- Plain bearing inside a planet roller of a powered elbow.
- Datum: the roller's end face next to the carrier, z = 0.
- Roller: hardened steel, 5.00 mm bore, 3.5 mm wide. Sun and outer hoop squeeze it and fix its centre.
- Pin: steel, 3.00 mm, with a 4.6 mm head whose underside is at z = 3.1. The pin may stand 0.02 mm off its true place.
- Side load: 8 N at peak, at 7,000 rpm, in short bursts.
- Grease: a traction grease without slippery additives.
- Needed: 180 per year.

Hardened steel on a steel pin would be at risk of seizing in a grease that has no slippery additives, so I put phosphor bronze between them. The load is light: 8 N on 3 x 3 mm is 0.9 MPa. The pin's surface runs at 1.1 m/s, and only in bursts.

The bore is 3.1 mm, looser than a bearing of this size needs. Sun and hoop already fix the roller's centre. A close bush would make the pin a third guide and load it whenever it stands 0.02 mm off. Pressing in takes up a little of the play and leaves enough.

The outside is 5.02 mm for a light press, with a 0.2 mm chamfer to start it. At 3.0 mm long, the bush ends 0.1 mm short of the pin's head. It is turned and parted off from bar.

The part in FreeCAD (millimetres):

```python
"""Planet bush."""

import FreeCAD as App
import Part
from FreeCAD import Vector

TIGHT = 0.02
PLANET_WIDTH = 3.5
PLANET_PIN = 3
PLANET_BORE = 5
PLANET_PLAY = 0.1
PLANET_HEAD = 0.4

PLANET_NECK = PLANET_WIDTH - PLANET_HEAD
height = PLANET_NECK - 0.1

piece = Part.makeCylinder((PLANET_BORE + TIGHT) / 2, height)
bottom_edge = [e for e in piece.Edges if e.CenterOfMass.z < 0.01]
piece = piece.makeChamfer(0.2, bottom_edge)

bore = Part.makeCylinder((PLANET_PIN + PLANET_PLAY) / 2, height + 2, Vector(0, 0, -1))
result = piece.cut(bore)
Part.show(result)
```
